Design the fixed half of the left hinge of a clear hood, 300 a year. Datum: the pivot axis at the robot's outer left face; x inward, y back, z up.

- Pivot: a bush 6 x 8 x 6 pressed in. The moving lug starts at x 7.5; its underside is at z −6.5.
- Gas strut: M6 ball stud from outside at y 0, z −26, with 7 mm of thread.
- Support: a bar with its front face at y 1.5, from x 13.4 to 25.4, top at z −31; M4 threads at x 19.4, z −72 and −40.
- Open stop: an 18 x 10 x 3 pad, centred at x 17, its rear face at y 0.5, z −22 to −12. The lug's heel swings down onto it from behind, within 23 mm of the axis.

The heel presses forward with 710 N, and the pivot reacts rearward. Room: roof at z −80, plenum seal at x 27.5, hood parts ahead of y −7. At x below 7.5 the shut hood ends 9 mm ahead of the axis, and it swings 95° up and over it.

Two walls at a right angle carry everything: a 7 mm cheek for pivot and strut, and a web 20 wide that bolts to the bar and backs the pad. Both are milled from one piece of 6061, so the pivot and its stop keep their distance.

The cheek is 40.5 deep at the foot and narrows to 11.5 at the top. Its top corner is rounded by 2, which keeps it 8.4 from the axis, inside the hood's 9. Seven millimetres holds the whole bush and the stud's thread.

The web is 8 thick at the screws, whose heads sink in 4. Above the bar it thins to 4, so that pad and heel fit behind it. There 710 N acts 8 mm above the full 4 mm section: 710 x 8 / 53 = 107 MPa, even without the cheek's help.

The heel's couple is 12 N m. The lower screw, 41 mm under the bar's top edge, holds it with about 300 N. The pad also sits 14 mm inboard of the bush's middle, which twists the bracket with 710 x 14 = 9.9 N m about the bar's outer edge. The screws are only 6 mm from that edge, so the twist adds 1660 N, or 830 N each. The lower screw then carries about 1100 N; an M4 screw of A2-70 stainless yields at 3900 N, so it holds.

CAD program (build123d, mm):

```python
"""Left hinge bracket, drawn where it sits in the robot: the brief's datum is at (-240, 369, 376), and the axes point the same ways."""

from build123d import *

CLEAR = {3: 3.4, 4: 4.5, 5: 5.5, 6: 6.6}
PRESS = 0.02
LEAD_IN = 0.5
HALF = 240
HOUSE_Z = 296
UPRIGHT_IN = 226.6
BAFFLE_TOP = 367.5
PIVOT_Y = 369
PIVOT_Z = 376
PIVOT_R = 6.5
BRACKET_IN, BRACKET_CHEEK, BRACKET_YS, BRACKET_T, BRACKET_TOP = 213, 7, (362.5, 403), 8, 345
BRACKET_SCREW_ZS = (304, 336)
STAY_T = 12
STAY_X = UPRIGHT_IN - STAY_T / 2
HEEL_L = 22
STOP_T = 4
STOP_PAD = (18, 10, 3)
STOP_Z = PIVOT_Z - HEEL_L
UPPER_BALL = (369, 350)
REAR = (0, 1, 0)
UP = (0, 0, 1)
CUT, ON_BASE = Mode.SUBTRACT, (Align.CENTER, Align.CENTER, Align.MIN)


def at(point, way=UP, along=None):
    """A place whose z points along way."""
    return Location(Plane(point, x_dir=along, z_dir=way))


def outline(corners):
    """A polygon; a third number rounds its corner."""
    with BuildSketch() as sketch:
        Polygon(*[c[:2] for c in corners], align=None)
        for c in corners:
            if len(c) > 2 and c[2]:
                fillet(sketch.vertices().sort_by_distance((*c[:2], 0))[0], c[2])
    return sketch.sketch


def plate(axis, ends, shape, mode=Mode.ADD):
    """Extrudes a sketch or corners, drawn in (y, z), (x, z) or (x, y), along that axis from end to end."""
    low, high = sorted(ends)
    plane = {"x": Plane.YZ.offset(low), "y": Plane.XZ.offset(-high), "z": Plane.XY.offset(low)}[axis]
    extrude(plane * (outline(shape) if isinstance(shape, list) else shape), amount=high - low, dir=plane.z_dir, mode=mode)


def rods(points, way, d, length, mode=Mode.ADD):
    with Locations(*[at(p, way) for p in points]):
        Cylinder(d / 2, length, align=ON_BASE, mode=mode)


def holes(points, way, d, depth):
    rods(points, way, d, depth, CUT)


def seats(points, way, d, depth):
    """Bores that locate something, each with a lead-in."""
    holes(points, way, d, depth)
    with Locations(*[at(p, way) for p in points]):
        Cone(d / 2 + LEAD_IN, d / 2, LEAD_IN, align=ON_BASE, mode=CUT)


def counterbored(points, way, d, depth, bore, sink):
    holes(points, way, CLEAR[d], depth)
    holes(points, way, bore, sink)


side = -1

front, rear = BRACKET_YS
cheek = (side * (HALF - BRACKET_CHEEK), side * HALF)
with BuildPart() as bracket:
    plate("x", cheek, [(front, HOUSE_Z), (rear, HOUSE_Z, 2), (PIVOT_Y + PIVOT_R - 1.5, PIVOT_Z + PIVOT_R), (front, PIVOT_Z + PIVOT_R, 2)])
    plate("x", (side * BRACKET_IN, cheek[0]), [(front, HOUSE_Z), (front + BRACKET_T, HOUSE_Z), (front + BRACKET_T, BRACKET_TOP), (front + STOP_T, STOP_Z - 3, 6.5),
                                               (front + STOP_T, STOP_Z + STOP_PAD[1]), (front + 3, BAFFLE_TOP), (front, BAFFLE_TOP)])
    seats([(cheek[1], PIVOT_Y, PIVOT_Z)], (-side, 0, 0), 8 - PRESS, BRACKET_CHEEK)  # for the bush
    holes([(cheek[1], *UPPER_BALL)], (-side, 0, 0), 6, BRACKET_CHEEK)
    counterbored([(side * STAY_X, front, z) for z in BRACKET_SCREW_ZS], REAR, 4, BRACKET_T, 7.5, 4)

result = bracket.part
```
